An optical encoder sits open on the back of a round stepper motor and needs protection from dust, oil and fingers. Measured from the motor's rear face, which is 53 mm across, there is a boss 34 mm in diameter and 1 mm high; the encoder on it is 32 mm wide over its ears and 9 mm high, holds a disc turning at up to 1,500 rpm, and sends a 3 mm cable out sideways at a height of 4 mm, while two M3 threads, 6.5 mm deep, lie 21.5 mm to either side of the axis, square to the cable. The motor works in a laboratory, one of the two upright and the other lying flat and moving, so two caps are needed a year.

For two pieces, turning from black acetal bar is the direct way. The plastic is light, unaffected by oil, and needs no finish.

The outside follows the motor at 53 mm. The inside is 34.1 mm, so the cap centres itself on the motor's boss and clears the encoder's ears by 1 mm a side. The room is 10 mm high, 1 mm above the encoder, under a 2 mm roof. That makes 12 mm in all, with a 1.2 mm chamfer round the top.

The thick ring that remains, 9.45 mm, has space for the two screws. Their heads sink into recesses 6.2 mm wide and 5 mm deep, so nothing stands out at the end of the motor.

A notch 5 mm wide and 7.5 mm high, open at the rim, lets the cap go on over a cable that is already connected. Alone, it would keep fingers out but not dust and oil: it leaves 1 mm open on either side of the cable, 2 mm above it and 2.5 mm below. Each cap therefore has a plug of soft closed-cell nitrile foam, 6 mm wide, 8.5 mm high and 9 mm long. A 3 mm hole runs through its length for the cable, with its centre 4.5 mm above the plug's foot, and a slit from the hole to the foot lets the plug go on over the connected cable. It is pressed into the notch from outside once the cap is screwed down. The foam is then squeezed by 0.5 mm on every side of the cable, and the plug stays within the 9.45 mm ring, clear of the encoder.

The part in build123d (millimetres):

```python
"""Encoder cap."""

import math
from dataclasses import dataclass
from build123d import *

PITCH = {2: 0.4, 2.5: 0.45, 3: 0.5, 4: 0.7, 5: 0.8, 6: 1, 8: 1.25}  # ISO 261, coarse
TAP_DRILL = {2: 1.6, 2.5: 2.05, 3: 2.5, 4: 3.3, 5: 4.2, 6: 5, 8: 6.8}
CLEAR = {2: 2.4, 2.5: 2.9, 3: 3.4, 4: 4.5, 5: 5.5, 6: 6.6, 8: 9}  # ISO 273, medium
COUNTERBORE = {3: 6.2, 4: 8, 5: 10, 6: 11}
DRILL_POINT = 118
LEAD_IN = 0.3
PILOT_PLAY = 0.05
MOTOR_D = 53
MOTOR_BOSS_D = 34
HOOD_H, HOOD_EDGE = 12, 1.2
HOOD_ROOM, HOOD_SCREW_X, HOOD_SCREW_SEAT, HOOD_NOTCH_W, HOOD_NOTCH_H = 10, 21.5, 5, 5, 7.5
WAYS = {"+X": (1, 0, 0), "-X": (-1, 0, 0), "+Y": (0, 1, 0), "-Y": (0, -1, 0), "+Z": (0, 0, 1), "-Z": (0, 0, -1)}


@dataclass
class Holes:
    """Like holes in the face that looks toward "up". kind: drill, flat (flat-bottomed), tap, ream or bore."""
    name: str
    kind: str
    d: float
    depth: float
    up: str
    at: list
    through: bool = False
    head: tuple = None  # counterbore: diameter, depth
    sink: float = 0  # 90 degree countersink: diameter
    lead: float = LEAD_IN
    fine: float = 0  # pitch of a fine thread
    flat_floor: bool = False  # under a blind thread, where a drill's point has no room

    @property
    def pitch(self):
        return self.fine or PITCH[self.d]

    @property
    def core(self):
        """The tapping drill."""
        return self.d - self.fine if self.fine else TAP_DRILL[self.d]

    @property
    def drilled(self):
        """The depth of the full drill diameter."""
        return self.depth + 2 * self.pitch if self.kind == "tap" and not self.through else self.depth

    @property
    def mouth(self):
        return self.sink or (self.head[0] if self.head else self.d) + 2 * self.lead


def point_length(d):
    return d / 2 / math.tan(math.radians(DRILL_POINT / 2))


def section(points):
    """A half section (r, z) to revolve about Z."""
    points = [p for k, p in enumerate(points) if math.dist(p, points[k - 1]) > 1e-6]
    return Face(Wire.make_polygon([(r, 0, z) for r, z in points]))


def broken(points):
    """A profile (r, z) in which each corner (r, z, c) is chamfered by c."""
    out = []
    for k, p in enumerate(points):
        if len(p) == 2:
            out.append(p)
            continue
        for q in (points[k - 1], points[(k + 1) % len(points)]):
            share = p[2] / math.dist(p[:2], q[:2])
            out.append((p[0] + (q[0] - p[0]) * share, p[1] + (q[1] - p[1]) * share))
    return out


def turn(profile, mode=Mode.ADD):
    revolve(section(profile), Axis.Z, mode=mode)


def facing(point, way):
    """At a point, with z toward a named way."""
    return Location(Plane(origin=point, z_dir=WAYS[way]))


def drill(*groups):
    """Cuts groups of holes in the piece that is being built."""
    for h in groups:
        r = h.d / 2
        wide = h.head[0] / 2 if h.head else r
        side = [(0, 0), (h.mouth / 2, 0), (wide, wide - h.mouth / 2)]
        if h.head:
            side += [(wide, -h.head[1]), (r, -h.head[1])]
        side.append((r, -h.depth))
        if h.through or h.kind not in ("tap", "drill"):
            side.append((0, -h.depth))
        else:
            core = h.core if h.kind == "tap" else h.d
            side += [(core / 2, -h.depth), (core / 2, -h.drilled), (0, -h.drilled - (0 if h.flat_floor else point_length(core)))]
        cutter = Solid.revolve(section(side), 360, Axis.Z)
        add([cutter.moved(facing(p, h.up)) for p in h.at], mode=Mode.SUBTRACT)


def rect(length, width, r, x=0, y=0):
    """The corners (x, y, radius) of a rectangle."""
    return [(x + i * length / 2, y + j * width / 2, r) for i, j in ((-1, -1), (1, -1), (1, 1), (-1, 1))]


def outline(corners, plane=Plane.XY):
    """A sketch from corners (x, y, radius)."""
    with BuildSketch() as sketch:
        Polygon(*[c[:2] for c in corners], align=None)
        for x, y, r in corners:
            if r:
                fillet(sketch.vertices().sort_by_distance((x, y, 0))[0], r)
    return plane * sketch.sketch


def pair(x, y, z):
    return [(-x, y, z), (x, y, z)]


HOOD_PROFILE = broken([(MOTOR_BOSS_D / 2 + PILOT_PLAY, 0, LEAD_IN), (MOTOR_D / 2, 0, LEAD_IN), (MOTOR_D / 2, HOOD_H, HOOD_EDGE), (0, HOOD_H),
                       (0, HOOD_ROOM), (MOTOR_BOSS_D / 2 + PILOT_PLAY, HOOD_ROOM)])
HOOD_NOTCH = rect(HOOD_NOTCH_W, MOTOR_D / 2, 0, 0, (MOTOR_D + MOTOR_BOSS_D) / 4)  # closed round the cable by a foam plug, 6 x 8.5 x 9
HOOD_HOLES = [Holes("Screw holes", "drill", CLEAR[3], HOOD_H, "+Z", pair(HOOD_SCREW_X, 0, HOOD_H), True, (COUNTERBORE[3], HOOD_SCREW_SEAT), lead=0)]

with BuildPart() as part:
    turn(HOOD_PROFILE)
    extrude(outline(HOOD_NOTCH), HOOD_NOTCH_H, mode=Mode.SUBTRACT)
    drill(*HOOD_HOLES)

result = part.part
```
